- One of two pistons on a common push rod in a spindle's tool release. Air at 6 bar acts on its rear to release and on its front to return.
- Cylinder: 80 mm bore, anodised aluminium; stroke 7.5 mm, ending flat against the cylinder's floor, where the return air enters by a 2.5 mm duct. Springs push both pistons back off the floor.
- Datum: the piston's front face at rest. A fixed partition stands 17.5 mm behind it; at least 1 mm must stay open there for air.
- Rod: 10.95 mm shank with its own O-ring, 7.5 mm behind the datum. A shoulder, 15.1 mm across its flat, bears on the front face.
- The other piston presses on the rear face with an 18 mm boss, held by an M10 nut with a nylon insert on the rod. Together they push up to 5.5 kN into the shoulder.
- The air is dry, so nothing may rub metal to metal.
- 300 a year.

Dry air rules out a bare piston in its bore. The body is 79.7 mm, 0.15 mm clear all round, and a slit PTFE band does the guiding in a groove of 77 mm root, 4 mm wide. Behind it a groove of 74.8 mm root holds a 74 x 3 mm O-ring, squeezed by 13%: airtight both ways with modest friction.

At 16 mm the disc has room for both grooves with solid lands between them, and it leaves 1.5 mm to the partition for the air.

The 11 mm bore fits the shank and is smooth where the rod's O-ring seals. The shoulder bears on about 70 mm², so 5.5 kN makes 79 MPa. The nut's clamp comes on top: tightened 10 N m beyond the drag of its nylon, it adds about 5 kN. That makes 150 MPa in all, which 6061-T6 carries, as it yields near 275 MPa. The 45 N m usual for an M10 would add some 22 kN and crush the seat, so the nut must not be tightened that far.

It is turned from bar, with both grooves and the bore concentric, then anodised. The flat front face needs nothing more to serve as the stop: it covers the return air's duct there, but the springs lift it and let the air in.

CAD program (OpenSCAD, mm):

```openscad
// Front piston.

$fn = 180;

EDGE = 0.4;  // chamfer on turned edges

BORE_D = 80;
PISTON_T = 16;
PISTON_PLAY = 0.3;
SHANK_D = 11;
BAND_ROOT = 77;
BAND_AT = 4;
BAND_W = 4;
PISTON_SEAL_AT = 11;
PISTON_GROOVES = [  // root diameter, middle, width
    [BAND_ROOT, BAND_AT, BAND_W],
    [BORE_D - 5.2, PISTON_SEAL_AT, 3.6]
];

// Half section of a ring, with its four corners chamfered.
module ring_section(outside_d, bore_d, t) {
    ro = outside_d / 2;
    ri = bore_d / 2;
    polygon([
        [ri + EDGE, 0], [ro - EDGE, 0],
        [ro, EDGE], [ro, t - EDGE],
        [ro - EDGE, t], [ri + EDGE, t],
        [ri, t - EDGE], [ri, EDGE]
    ]);
}

rotate_extrude()
    difference() {
        ring_section(BORE_D - PISTON_PLAY, SHANK_D, PISTON_T);
        for (g = PISTON_GROOVES)
            translate([g[0] / 2, g[1] - g[2] / 2])
                square([g[0] / 2, g[2]]);
    }
```
